- Thumb-side half of the little finger's outer segment on a prosthetic hand.
- Datum: the finger's middle joint axis; y toward the palm, z toward the tip, x = 0 on the joint face with the other half.
- Metal joint lug: a tang 4.6 mm thick, centred on x = 0, clamped between the halves. It has 2.5 mm holes at (y, z) = (2.8, 10.8) and (1.9, 14.7), and a 1.9 mm screw hole at (−1.5, 10.8). The lug's head, round the joint, is 8.9 mm thick and reaches to z = 8.1.
- The inner finger segment ends in ears of 4.2 mm radius round the joint axis. Its palm edge swings up toward this segment as the joint bends by 90°.
- Rubber pad: 19 mm long, 10 mm wide, flat-backed, bonded on from (7.7, 16.8) toward the tip, leaning 18° to the palm.
- Tapping screws of 1.7 mm hold the halves; heads on this side, 3.2 mm across.
- Loads at the pad: 32 N pressing, 44 N sideways.
- Room: 9 mm from the joint face, 42 mm beyond the joint.
- Dust, skin grease. 600 a year.

Loads of 32 and 44 N on a thin hollow finger ask for a stiff plastic, so I mould this half in PA6-GF30 with 1.7 mm walls, and 1.3 mm under the pad. It is drawn straight off the joint face, and ribs and wells have 1° of draft.

The tang must not twist under the sideways load. Two 2.4 mm pegs enter its 2.5 mm holes, and ribs round them press on its flank, 2.3 mm from the joint face. The pegs locate it, and the screw through the tang clamps it.

Two more screws, at (2.0, 19.4) and (9.6, 32.2), close the shell along its length. This half has 1.9 mm clearance holes and 3.4 mm wells for the heads. The tip is left solid round the last screw.

The root end is cut back to a 9 mm arc round (3.0, −0.5), which clears the lug's head by 0.4 mm and lets the inner segment swing past. A flat on the palm side takes the pad. The segment ends about 37 mm beyond the joint.

CAD program (build123d, mm):

```python
"""Short distal radial half."""

import math
from bisect import bisect
from itertools import accumulate
from build123d import *
from build123d.topology.utils import BRepOffsetAPI_ThruSections

DRAFT = 1
DISTAL_SHORTER = {"long": 0, "medium": 4.5, "short": 11}
TANG_W = 4.6
TANG_PEGS = [(2.8, 10.8), (1.9, 14.7)]
PEG_D = 2.4
DISTAL_LEAN, DISTAL_WALL, MID_LEAN = 18, 1.7, 8
DISTAL_ROOT_ROWS = [(-3, -6.6, 3.2, 7.2), (4, -7.7, 3.6, 7.4), (10, -8.9, 3.9, 7.4)]
DISTAL_TIP_ROWS = [(24, -10.9, 3, 6.9), (28, -11.3, 1.6, 6.7), (31.5, -10.4, 1.6, 6.2), (35.5, -8.4, 2.3, 6), (41, -6.8, 2.6, 5.8), (49.5, -5.4, 2.6, 5.5)]
DISTAL_DOME, DISTAL_MOUTH, DISTAL_HEEL = 5.5, (3, -0.5, 9), 2.5
DISTAL_ROOT_SCREW, DISTAL_TIP_SCREWS = (-1.5, 10.8), [(-5.6, 30), (-2.4, 44.5)]
DISTAL_SCREW_SEATS = [(4.9, 11), (4, 8), (1.8, 6)]  # seat from the seam, screw length
PAD_SEAT = 0.6
PAD_START = 29.2
PAD_SEAT_OUTLINE = [(0, -0.2), (8, -3.5), (8, 30), (0, 30)]
SHELL_PILOT_D = 1.4
SHELL_CLEAR_D = 1.9
SHELL_HEAD_D = 3.4
SHELL_BOSS_D = 4.2


def sin(a):
    return math.sin(math.radians(a))


def cos(a):
    return math.cos(math.radians(a))


def tan(a):
    return math.tan(math.radians(a))


def turned(point, angle, about=(0, 0)):
    """A point of a plane, turned anticlockwise."""
    u, v = point[0] - about[0], point[1] - about[1]
    return about[0] + u * cos(angle) - v * sin(angle), about[1] + u * sin(angle) + v * cos(angle)


def between(rows, x):
    """The row at x, on curves that pass through the given rows and never overshoot them."""
    k = min(max(bisect([r[0] for r in rows], x) - 1, 0), len(rows) - 2)
    rate = lambda i, j: (rows[i + 1][j] - rows[i][j]) / (rows[i + 1][0] - rows[i][0])

    def slope(i, j):
        p, q = rate(max(i - 1, 0), j), rate(min(i, len(rows) - 2), j)
        return 2 * p * q / (p + q) if p * q > 0 else 0

    h = rows[k + 1][0] - rows[k][0]
    t = min(max((x - rows[k][0]) / h, 0), 1)
    return [(1 + 2 * t) * (1 - t) ** 2 * rows[k][j] + t * (1 - t) ** 2 * h * slope(k, j) + t * t * (3 - 2 * t) * rows[k + 1][j] + t * t * (t - 1) * h * slope(k + 1, j) for j in range(1, len(rows[0]))]


def steps(start, end, count):
    return [start + (end - start) * k / (count - 1) for k in range(count)]


def outline(*corners):
    """A face through corners (u, v) or (u, v, fillet radius)."""
    points, ends, edges = [Vector(*c[:2]) for c in corners], [], []
    for k, (p, corner) in enumerate(zip(points, corners)):
        a, b = (points[k - 1] - p).normalized(), (points[(k + 1) % len(points)] - p).normalized()
        r, half = corner[2] if len(corner) > 2 else 0, a.get_angle(b) / 2
        ends.append((p + a * (r / tan(half)), p + (a + b).normalized() * (r / sin(half) - r), p + b * (r / tan(half))) if r else (p, None, p))
    for (start, middle, end), following in zip(ends, ends[1:] + ends[:1]):
        if middle is not None:
            edges.append(Edge.make_three_point_arc(start, middle, end))
        if (following[0] - end).length > 1e-6:
            edges.append(Edge.make_line(end, following[0]))
    face = Face(Wire(edges))
    return face if face.normal_at().Z > 0 else -face


def wrapped(*circles):
    """A face wrapped anticlockwise round circles (u, v, radius), as a belt is; a negative radius lies outside it."""
    lines, edges = [], []
    for (u, v, r), (p, q, s) in zip(circles, circles[1:] + circles[:1]):
        way = math.degrees(math.atan2(q - v, p - u) - math.asin((s - r) / math.hypot(p - u, q - v)))
        lines.append((Vector(u + r * sin(way), v - r * cos(way)), Vector(p + s * sin(way), q - s * cos(way)), way))
    for (u, v, r), before, after in zip(circles, lines[-1:] + lines, lines):
        if r:
            way = before[2] + math.copysign((math.copysign(1, r) * (after[2] - before[2])) % 360 / 2, r)
            edges.append(Edge.make_three_point_arc(before[1], (u + r * sin(way), v - r * cos(way)), after[0]))
        edges.append(Edge.make_line(after[0], after[1]))
    return Face(Wire(edges))


def across(face, start, end, side=1, taper=0.0):
    """A side view (y, z) drawn out along x; with side -1 toward -x."""
    plane = Plane.YZ.offset(side * start)
    if taper:
        return Solid.extrude_taper(plane * face if side > 0 else -(plane * face), (side * (end - start), 0, 0), taper)
    return Solid.extrude(plane * face, (side * (end - start), 0, 0))


def peg(at, d, start, end, side=1, taper=0.0):
    """A round along x through (y, z); it has the diameter d at start and narrows by the taper."""
    plane = Plane((side * start, *at), z_dir=(side * math.copysign(1, end - start), 0, 0), x_dir=(0, 0, -1))
    length = abs(end - start)
    return Solid.make_cone(d / 2, d / 2 - length * tan(taper), length, plane) if taper else Solid.make_cylinder(d / 2, length, plane)


def smooth(points, closed=False):
    return Edge.make_spline(points, periodic=closed, parameters=list(range(len(points) + closed)))


def lofted(rings, closed=True):
    """A solid through rings of points; open rings are shut by a straight line."""
    skin = BRepOffsetAPI_ThruSections(True)
    skin.CheckCompatibility(False)  # the rings are in step already; matching them anew twists a bent loft
    skin.SetMaxDegree(4)
    for r in rings:
        skin.AddWire(Wire([smooth(r, True)] if closed else [smooth(r), Edge.make_line(r[-1], r[0])]).wrapped)
    return Compound.cast(skin.Shape()).solid()


def along(points, fractions):
    """Points at the given fractions of a finely divided line."""
    run = [0, *accumulate((b - a).length for a, b in zip(points, points[1:]))]
    spots = [(min(bisect(run, f * run[-1]), len(run) - 1) - 1, f * run[-1]) for f in fractions]
    return [points[i] + (points[i + 1] - points[i]) * ((s - run[i]) / (run[i + 1] - run[i])) for i, s in spots]


def full(angle, n):
    """A point of a superellipse: n = 2 is a circle, 4 nearly a square."""
    r = (abs(cos(angle)) ** n + abs(sin(angle)) ** n) ** (-1 / n)
    return r * cos(angle), r * sin(angle)


def arch(z, y0, y1, high, n, side):
    """Half a section at z, from y0 to y1 on the plane x = 0, with draft on both flanks."""
    fine = []
    for angle in steps(0, 180, 121):
        u, v = full(angle, n)
        fine.append(Vector(side * high * v, (y0 + y1) / 2 + u * ((y1 - y0) / 2 - tan(2 * DRAFT) * high * v), z))
    return along(fine, steps(0, 1, 15))


def half_body(rows, side, n=2.5, dome=0, heel=0, count=16):
    """One half of a limb through rows (z, y0, y1, half width); dome and heel round off its two ends."""
    z0, z1, rings = rows[0][0], rows[-1][0], []
    cap = [(1 - cos(a), sin(a)) for a in (10, 24, 38, 52, 66, 79)]
    stations = [(z0 + heel * d, f) for d, f in cap if heel] + [(z, 1) for z in steps(z0 + heel, z1 - dome, count)] + [(z1 - dome * d, f) for d, f in cap[::-1] if dome]
    for z, f in stations:
        y0, y1, half = between(rows, z)
        rings.append(arch(z, (y0 + y1) / 2 - (y1 - y0) / 2 * f, (y0 + y1) / 2 + (y1 - y0) / 2 * f, half * f, n, side))
    return lofted(rings, closed=False)


SIDES = (-1, 1)  # thumb side, little-finger side


def tip_shift(size):
    """How far the tip of a shorter finger lies back: across and along the distal axis."""
    return DISTAL_SHORTER[size] * sin(MID_LEAN), -DISTAL_SHORTER[size] * cos(MID_LEAN)


def distal_rows(size):
    m, s = tip_shift(size)
    return DISTAL_ROOT_ROWS + [(z + s, y0 + m, y1 + m, half) for z, y0, y1, half in DISTAL_TIP_ROWS]


def distal_screws(size):
    m, s = tip_shift(size)
    return [DISTAL_ROOT_SCREW] + [turned((y + m, z + s), -DISTAL_LEAN) for y, z in DISTAL_TIP_SCREWS]


def pad_place(size):
    m, s = tip_shift(size)
    return Rot(-DISTAL_LEAN, 0, 0) * Pos(0, PAD_SEAT + m, PAD_START + s)


def pad_seat(side):
    """The flat for a pad, which lies on y = 0 from z = 0 on."""
    return across(outline(*PAD_SEAT_OUTLINE), 0, 12, side, -DRAFT)


def screw_wells(screws, side):
    """Wells for the heads in the thumb-side half of a finger, and over the tips in the other."""
    return [peg(at, SHELL_HEAD_D - 0.4 * (side > 0), seat if side < 0 else length - seat + 0.3, 12, side, -DRAFT) for at, (seat, length) in screws]


def screw_holes(screws, side):
    return [peg(at, SHELL_PILOT_D if side > 0 else SHELL_CLEAR_D, 0, seat if side < 0 else length - seat + 0.3, side) for at, (seat, length) in screws]


def distal_outer(size, side):
    with BuildPart() as outer:
        add(Rot(-DISTAL_LEAN, 0, 0) * half_body(distal_rows(size), side, dome=DISTAL_DOME, count=22))
        add(peg(DISTAL_MOUTH[:2], 2 * DISTAL_MOUTH[2], 0, 12, side, -DRAFT), mode=Mode.SUBTRACT)
        add(across(outline((-12, DISTAL_HEEL), (-12, -8), (4, -8), (4, DISTAL_HEEL)), 0, 12, side, -DRAFT), mode=Mode.SUBTRACT)
        add(pad_place(size) * pad_seat(side), mode=Mode.SUBTRACT)
        add(screw_wells(zip(distal_screws(size), DISTAL_SCREW_SEATS), side), mode=Mode.SUBTRACT)
    return outer.part


def distal_room(size, side):
    """The hollow of a half shell, less its bosses and the pegs that locate the lug"""
    (m, s), rows, screws = tip_shift(size), distal_rows(size), distal_screws(size)
    rows = [(z, y0 + DISTAL_WALL, y1 - DISTAL_WALL if z < PAD_START + s - 3 else PAD_SEAT + m - 1.3, half - DISTAL_WALL) for z, y0, y1, half in rows[:-1]]
    with BuildPart() as room:
        add(Rot(-DISTAL_LEAN, 0, 0) * half_body(rows, side, dome=3))
        add([peg(screws[0], SHELL_BOSS_D + 0.4, TANG_W / 2, 9, side, -DRAFT), peg(screws[1], SHELL_BOSS_D, 0, 9, side, -DRAFT)], mode=Mode.SUBTRACT)
        for rib in (wrapped(*((*at, PEG_D / 2 + 0.3) for at in TANG_PEGS)), wrapped((*screws[0], 1.1), (*TANG_PEGS[0], 1.1))):
            add(across(rib, TANG_W / 2, 9, side, -DRAFT), mode=Mode.SUBTRACT)
        add([peg(at, PEG_D, 0.2, TANG_W / 2, side) for at in TANG_PEGS], mode=Mode.SUBTRACT)
        add(screw_holes(zip(screws, DISTAL_SCREW_SEATS), side))
    return room.part


def make_distal_shell(size, side):
    with BuildPart() as shell:
        add(distal_outer(size, side))
        add(distal_room(size, side), mode=Mode.SUBTRACT)
    return shell.part


result = [make_distal_shell(size, side) for size in DISTAL_SHORTER for side in SIDES if (size, side) == ('short', -1)][0]
```
